- Joins crank, spool and click wheel of a fly reel, and turns in two bushes. Datum: mid-width of the spool; plus is the crank's side.
- Front bush: 9 mm bore, +12.2 to +17.3 mm. A washer 12 mm across and 1.2 mm thick runs at each end; end play 0.05 to 0.25 mm.
- Rear bush: 4 mm blind bore, −16 to −20.4 mm.
- Spool: 8 mm bore, −10.4 to +10.4 mm. Click wheel: 7 mm bore, −15.35 to −10.4 mm, against the spool. Both must turn with the spindle.
- Crank: 1.9 mm thick, rear face at +18.65 mm, with a 6 mm square hole of 0.8 mm corner radius. An M4 screw, 7 mm under its head, clamps it.
- Loads: 1.5 N·m of torque; 50 N pushed inwards at 29.7 mm radius; 30 N from the line on the spool.
- Fresh water, oiled. Output: 1,500 a year.

Spool and click wheel go on from the rear, so the diameters step up towards the front: 4, 7 and 8 mm, then a 12 mm collar that stops the spool. The spindle is turned from 303 stainless, which needs no coating on its journals.

Spool and wheel are pressed on knurls, 5 and 3.5 mm long and 0.03 mm over their bores. A pilot 0.02 mm under size leads each one in straight.

The collar's front face at +11.0 mm and the crank's seat at +18.65 mm enclose bush and washers with 0.15 mm to spare. The journals are 0.05 mm under their bores.

The crank's square is 5.95 mm with 1 mm corners, so the 8.95 mm journal leaves a shoulder at least 0.68 mm wide all round it. The nose ends 0.2 mm below the crank's face, so the screw clamps the crank and not the spindle.

The rear journal is the thinnest: about 67 N at 2.45 mm bends it to 27 MPa.

The model, in CadQuery:

```python
"""Spindle."""

import cadquery as cq

TIGHT = 0.03
PILOT_PLAY = 0.02
PLAY = 0.05
END_PLAY = 0.15
LEAD_IN = 0.3
EDGE = 0.2
SPOOL_KNURL = 5
WHEEL_KNURL = 3.5
SEAT_Z = 14
PLATE_T = 2
FRONT_BOSS_H = 1.7
PANEL_H = 2
COLLAR_T = 1.3
FRONT_JOURNAL, REAR_JOURNAL, BUSH_PROUD = 9, 4, 0.1
WASHER_D, WASHER_T = 12, 1.2
CHANNEL_W = 17.6
WEB_T = 1.6
SPOOL_BORE = 8
DRIVE_AF = 6
DRIVE_R = 1
SPINDLE_TAIL, SPINDLE_THREAD_L, CLAMP_GAP = -19.6, 9.5, 0.2
WHEEL_T = 2.5
WHEEL_BORE = 7
PAWL_T = 3
POST_SEAT_T = 0.4
CRANK_T = 1.9
CRANK_SCREW_D = 4
FACE_Z = SEAT_Z + PLATE_T
WEB_Z = CHANNEL_W / 2 + WEB_T
FRONT_BUSH_L = PLATE_T + FRONT_BOSS_H + BUSH_PROUD
THRUST_Z = FACE_Z - FRONT_BUSH_L - WASHER_T
CRANK_Z = FACE_Z + COLLAR_T + END_PLAY + WASHER_T
SPINDLE_NOSE = CRANK_Z + CRANK_T - CLAMP_GAP
FLOOR_Z = -SEAT_Z - PANEL_H
WHEEL_Z = FLOOR_Z + POST_SEAT_T + (PAWL_T - WHEEL_T) / 2


def rims(*places):
    """An edge filter for the circular edges with those diameters and heights."""
    return lambda e: e.geomType() == "CIRCLE" and any(
        abs(2 * e.radius() - d) < 1e-3 and abs(e.Center().z - z) < 1e-3 for d, z in places
    )


def spindle_blank():
    """The spool is pressed up to the collar, and the click wheel up to the spool."""
    journal, spool_seat = FRONT_JOURNAL - PLAY, LEAD_IN - WEB_Z
    steps = ((REAR_JOURNAL - PLAY, WHEEL_Z), (WHEEL_BORE - PILOT_PLAY, spool_seat - WHEEL_KNURL), (WHEEL_BORE + TIGHT, spool_seat),
             (SPOOL_BORE - PILOT_PLAY, WEB_Z - SPOOL_KNURL), (SPOOL_BORE + TIGHT, WEB_Z), (WASHER_D, THRUST_Z), (journal, SPINDLE_NOSE))
    start = SPINDLE_TAIL
    profile = [(0, start)]
    for d, end in steps:
        profile += [(d / 2, start), (d / 2, end)]
        start = end
    profile.append((0, start))
    return (
        cq.Workplane("XZ")
        .polyline(profile)
        .close()
        .revolve(360, (0, 0), (0, 1))
        .edges().filter(rims((REAR_JOURNAL - PLAY, SPINDLE_TAIL)))
        .chamfer(LEAD_IN)
        .edges().filter(rims((WHEEL_BORE - PILOT_PLAY, WHEEL_Z), (SPOOL_BORE - PILOT_PLAY, spool_seat)))
        .chamfer(EDGE)
        .edges().filter(rims((journal, SPINDLE_NOSE)))
        .chamfer(3 * LEAD_IN)
    )


drive = (
    cq.Workplane("XY", origin=(0, 0, CRANK_Z))
    .rect(DRIVE_AF - PLAY, DRIVE_AF - PLAY)
    .extrude(CRANK_T)
    .edges("|Z")
    .fillet(DRIVE_R)
)
around_drive = (
    cq.Workplane("XY", origin=(0, 0, CRANK_Z))
    .circle(WASHER_D / 2)
    .extrude(CRANK_T)
    .cut(drive)
)
screw_hole = (
    cq.Workplane("XY", origin=(0, 0, SPINDLE_NOSE))
    .circle(CRANK_SCREW_D / 2)
    .extrude(-SPINDLE_THREAD_L)
)

result = spindle_blank().cut(around_drive).cut(screw_hole)
```
